Motor cables leave a robot's turret through a window in a 22 mm upright iron wall, and must be tied there so that they don't rub on its edge. The window is 220 mm wide and 152 high. Measured from the middle of its top edge, two pairs of cables, 13 and 7 mm thick, pass 94 to 97 mm down: one pair 50 to 62 mm to the left, the other 40 to 53 to the right. The wall has two tapped M10 holes, 35 mm to the right, 45 and 95 mm above that edge. A tug on a cable may reach 50 N. The place is dry but dusty; 1,500 a year.

The holes are above the window and the cables well down inside it, so the part is a hanging T, laser-cut from 3 mm mild steel and painted. It needs no bend, because wall and cables' crossing lie in one plane.

A neck 40 mm wide comes down from the two screws to a bar 150 mm long and 30 high. The bar's lower edge ends 88 mm below the window's top, just above the cables. A 9 mm hole near each end, 100 mm apart and 12 above the edge, takes a cable tie for each pair.

The neck is weakest at the lower screw hole, where 29 mm of width is left. A tug of 50 N square to the plate, at the cables up to 142 mm below, bends it with 50 × 142 / (29 × 3.04² / 6) ≈ 159 MPa. The left tie hole is 90 mm to the side of the neck's middle, so a tug there also twists the neck, with a shear of about 3 × 50 × 90 / (29 × 3.04²) ≈ 50 MPa. Together they make √(159² + 3 × 50²) ≈ 181 MPa, against a yield of 235.

The model, in CadQuery:

```python
"""Tie plate, seen from outside the wall: x to the right, y up, its back on the wall at z = 0. The middle of the window's top edge is at x = 5, y = 545."""

import cadquery as cq

CLEARANCE = {3: 3.2, 4: 4.5, 5: 5.5, 6: 6.6, 8: 9, 10: 11, 12: 13.5, 16: 17.5, 20: 22}
THIN = 3.04

TIE_PLATE_EDGE = 457
TIE_X = 50
TIE_PLATE_BOLTS = [(40, 640), (40, 590)]

low, high = TIE_PLATE_EDGE, TIE_PLATE_EDGE + 30
plate = (
    cq.Workplane("XY")
    .polyline([(-75, low), (75, low), (75, high), (60, high + 25), (60, 658), (20, 658), (20, high), (-75, high)])
    .close()
    .extrude(THIN)
    .edges("|Z and (<X or >X or >Y)")
    .fillet(6)
    .edges(cq.selectors.NearestToPointSelector((60, high + 25, THIN / 2)))
    .fillet(10)
    .edges(cq.selectors.NearestToPointSelector((20, high, THIN / 2)))
    .fillet(15)
)

plate = (
    plate.faces(">Z")
    .workplane(origin=(0, 0, THIN))
    .pushPoints(TIE_PLATE_BOLTS)
    .hole(CLEARANCE[10])
    .faces(">Z")
    .workplane(origin=(0, 0, THIN))
    .pushPoints([(-TIE_X, low + 12), (TIE_X, low + 12)])
    .hole(9)
)

result = plate
```
